This cover closes the cable channel on the outside of a robot's lower arm. Datum is the middle of the channel at the level of its machined rib tops; z runs along the arm, x across.

The ribs reach to about x = ±40 and z = ±74. We can tap M4 holes in them at x = ±34, z = ±61. Outside the ribs, along x = ±46, the arm's skin lies at least 25 mm below the rib tops.

Two holders at z = ±75 clamp a 44 mm cable sleeve, its axis 26.5 mm below the rib tops. The holders are 49 mm across. Beyond them the sleeve leaves the channel at both ends and swings outward as the joints move, day and night, so it will lean on the cover's ends and mustn't be cut there.

Hands, chips and coolant mist reach it. Quantity: 1,200 a year.

The holders end 2 mm below the rib tops, so a flat lid can lie straight on the ribs. I make it a channel of 1.5 mm DC01, laser cut and bent, which is soft enough to fold back on itself.

The ends matter most, because the sleeve rubs on them. Each end of the lid is folded back outside in an open hem, 70 mm wide for the 44 mm sleeve. The sleeve then bends over a round edge of 2.25 mm radius instead of a cut one.

The lid is 92 mm wide and 244 mm long before its hems, so it covers the holders with room to spare. The legs reach 22.5 mm below the rib tops and stop short of the arm's skin. Their ends slant out to 272 mm at the toe.

Four 4.5 mm holes take the M4 screws. The outline's edges are broken by 0.3 mm, and the whole is powder-coated.

The part in build123d (millimetres):

```python
"""Harness cover, drawn in the lower arm's frame: the brief's datum lies at (-75, -186, 315), and -y points out of the channel."""

import math
from collections import namedtuple
from build123d import *

def ring(count, circle, start=0, centre=(0, 0), step=None):
    """Spots on a bolt circle."""
    turns = [math.radians(start + k * (step or 360 / count)) for k in range(count)]
    return [(centre[0] + circle / 2 * math.cos(t), centre[1] + circle / 2 * math.sin(t)) for t in turns]


def polar(radius, angle, centre=(0, 0)):
    return ring(1, 2 * radius, angle, centre)[0]


def grid(first, second):
    return [(a, b) for a in first for b in second]


def oblong(a0, a1, b0, b1, r):
    return [(a0 + r, b0 + r, r), (a1 - r, b0 + r, r), (a1 - r, b1 - r, r), (a0 + r, b1 - r, r)]


def grown(outline, by):
    return [(a, b, r + by) for a, b, r in outline]


Flat = namedtuple("Flat", "way level outline stock", defaults=[3])
Bore = namedtuple("Bore", "way level spots d floor cored fit", defaults=[0, None])
Pocket = namedtuple("Pocket", "way level outline floor")
BackFace = namedtuple("BackFace", "way level spot d bore")
BackSeat = namedtuple("BackSeat", "way level spot outline bore")
Slot = namedtuple("Slot", "way level spots d floor")
Holes = namedtuple("Holes", "way level spots d depth kind through", defaults=["drill", False])
ORIGIN = (0, 0)
REAM_STOCK = 0.2
SEAM = 37
DISC_CUTTER = 5
DRILL_POINT = math.tan(math.radians(20))
PITCH = {3: 0.5, 4: 0.7, 5: 0.8, 6: 1, 8: 1.25, 10: 1.5, 12: 1.75, 16: 2}
CLEAR = {3: 3.4, 4: 4.5, 5: 5.5, 6: 6.6, 8: 9, 10: 11, 16: 18}
LeadIn = namedtuple("LeadIn", "length width angle")
O_RING = LeadIn(1.5, 1.5 * math.tan(math.radians(30)), 30)
EDGE_BREAK = 0.3  # brushed on every cut edge that a hand meets
DUCT_X = -75
DUCT_LID = -186
DUCT_SCREWS = grid((DUCT_X - 34, DUCT_X + 34), (254, 376))
DUCT_FROM, DUCT_TO, DUCT_HALF, DUCT_LEG, LEG_SLANT, DUCT_SHEET, HEM, HEM_WIDTH = 194, 438, 46, 24, 14, 1.5, 8, 70
LEG_LAND = 1  # the slant of the harness cover's legs starts clear of the bend


def point(axis, spot, level):
    a, b = spot[:2]
    return Vector({"X": (level, a, b), "Y": (a, level, b), "Z": (a, b, level)}[axis[-1]])


def sign(way):
    return -1 if way[0] == "-" else 1


def direction(way):
    return point(way, ORIGIN, sign(way))


def band(outline):
    """The arcs of an outline, each as start, middle and end; straight tangents join them."""
    if len(outline) == 1:
        (a, b, r), = outline
        return [((a + r, b), (a, b + r), (a - r, b)), ((a - r, b), (a, b - r), (a + r, b))]
    normals = []
    for (a, b, r), (c, d, s) in zip(outline, outline[1:] + outline[:1]):
        normals.append(math.atan2(d - b, c - a) - math.acos((r - s) / math.hypot(c - a, d - b)))
    arcs = []
    for k, (a, b, r) in enumerate(outline):
        sweep = (normals[k] - normals[k - 1]) % math.tau - (math.tau if r < 0 else 0)
        arcs.append([(a + r * math.cos(t), b + r * math.sin(t)) for t in (normals[k - 1] + sweep * f for f in (0, 0.5, 1))])
    return arcs


def sheet(axis, outline, level):
    arcs, edges = [[point(axis, p, level) for p in arc] for arc in band(outline)], []
    for arc, following in zip(arcs, arcs[1:] + arcs[:1]):
        edges.append(Edge.make_three_point_arc(*arc))
        if (arc[2] - following[0]).length > 1e-6:
            edges.append(Edge.make_line(arc[2], following[0]))
    return Face(Wire(edges))


def prism(axis, outline, start, end):
    return Solid.extrude(sheet(axis, outline, start), point(axis, ORIGIN, end - start))


def wedge(axis, corners, start, end):
    return Solid.extrude(Face(Wire.make_polygon([point(axis, c, start) for c in corners])), point(axis, ORIGIN, end - start))


def turned(profile, axis="Z", spot=ORIGIN):
    """A body of revolution from corners (radius, level), or (radius, level, fillet)."""
    corners = [point(axis, polar(c[0], SEAM, spot), c[1]) for c in profile]
    face = Face(Wire.make_polygon(corners))
    for corner, c in zip(corners, profile):
        if len(c) > 2:
            face = face.fillet_2d(c[2], [face.vertices().sort_by_distance(corner)[0]])
    return Solid.revolve(face, 360, Axis(point(axis, spot, 0), direction(axis)))


def tap_drill(size):
    return round(size - PITCH[size] + 0.01, 1)


def drilled_depth(cut):
    """How deep a hole's drill goes at full diameter: three pitches past a blind thread."""
    return cut.depth + (0 if cut.through else {"tap": 3 * PITCH.get(cut.d, 0), "ream": 1.5}.get(cut.kind, 0))


def removed(cut):
    """The bodies that one machined feature takes away."""
    out = sign(cut.way)
    if isinstance(cut, Flat):
        return [prism(cut.way, cut.outline, cut.level, cut.level + out * (cut.stock + 1))]
    if isinstance(cut, BackFace):  # with a lead-in for an O-ring
        steps = [(0, -O_RING.length), (cut.bore / 2, -O_RING.length), (cut.bore / 2 + O_RING.width, 0), (cut.d / 2, 0), (cut.d / 2, DISC_CUTTER), (0, DISC_CUTTER)]
        return [turned([(q, cut.level - out * down) for q, down in steps], cut.way, cut.spot)]
    if isinstance(cut, BackSeat):
        return [prism(cut.way, cut.outline, cut.level, cut.level - out * DISC_CUTTER)]
    if isinstance(cut, Slot):
        return [prism(cut.way, [(*spot, cut.d / 2) for spot in cut.spots], cut.level + out, cut.floor)]
    if isinstance(cut, Pocket):
        return [prism(cut.way, cut.outline, cut.level + out, cut.floor)]
    r = cut.d / 2
    if isinstance(cut, Bore):
        depth, lead = abs(cut.level - cut.floor), cut.fit.width if cut.fit else 0
        steps = [(0, -1), (r + lead, -1), *([(r + lead, 0), (r, cut.fit.length)] if lead else []), (r, depth), (0, depth)]
    elif cut.through or cut.kind == "flat":
        steps = [(0, -1), (r, -1), (r, cut.depth + cut.through), (0, cut.depth + cut.through)]
    else:
        core, depth = {"tap": tap_drill, "ream": lambda d: d - REAM_STOCK, "drill": float}[cut.kind](cut.d) / 2, drilled_depth(cut)
        steps = [(0, -1), (r, -1), *([(r, cut.depth), (core, cut.depth)] if core < r else []), (core, depth), (0, depth + core * DRILL_POINT)]
    return [turned([(q, cut.level - out * down) for q, down in steps], cut.way, spot) for spot in cut.spots]


def machine(cuts):
    """Takes the machined features out of the part that is being built."""
    for cut in cuts:
        add(removed(cut), mode=Mode.SUBTRACT)


def cut_edges(part, thickness):
    """The square edges along both sides of a sheet piece's outline."""
    sides = {}
    for face in part.faces():
        for edge in face.edges():
            sides.setdefault(edge, []).append(face.normal_at(edge @ 0.5))
    return [edge for edge, normals in sides.items() if abs(normals[0].dot(normals[-1])) < 0.1 and not edge.is_closed and abs(edge.length - thickness) > 0.01]


def hem(end, way):
    """An end of the harness cover's lid, folded back outside so that the sleeve bends over a round edge."""
    t, half = DUCT_SHEET, HEM_WIDTH / 2
    fold = [(DUCT_LID - 1.5 * t, end - way * k, 1.5 * t) for k in (-t, 2 * HEM)]
    with BuildPart() as part:
        add(prism("X", fold, DUCT_X - half, DUCT_X + half))
        add(prism("X", grown(fold, -t), DUCT_X - half, DUCT_X + half), mode=Mode.SUBTRACT)
        split(bisect_by=Plane((0, 0, end + way * (t - HEM)), z_dir=(0, 0, way)))
    return part.part


t = DUCT_SHEET
knee, toe, span = DUCT_LID + 2 * t + LEG_LAND, DUCT_LID - t + DUCT_LEG, (DUCT_FROM - LEG_SLANT, DUCT_TO + LEG_SLANT)
with BuildPart() as part:
    add(prism("Z", oblong(DUCT_X - DUCT_HALF, DUCT_X + DUCT_HALF, DUCT_LID - t, 0, 3 * t), *span))
    add(prism("Z", oblong(DUCT_X - DUCT_HALF + t, DUCT_X + DUCT_HALF - t, DUCT_LID, 0, 2 * t), *span), mode=Mode.SUBTRACT)
    side = [(DUCT_LID - 2 * t, DUCT_FROM), (knee, DUCT_FROM), (toe, span[0]), (toe, span[1]), (knee, DUCT_TO), (DUCT_LID - 2 * t, DUCT_TO)]
    add(wedge("X", side, DUCT_X - 2 * DUCT_HALF, DUCT_X + 2 * DUCT_HALF), mode=Mode.INTERSECT)
    add([hem(DUCT_FROM, -1), hem(DUCT_TO, 1)])
    chamfer(cut_edges(part.part, t), EDGE_BREAK)
    machine([Holes("-Y", DUCT_LID - t, DUCT_SCREWS, CLEAR[4], t, through=True)])

result = part.part
```
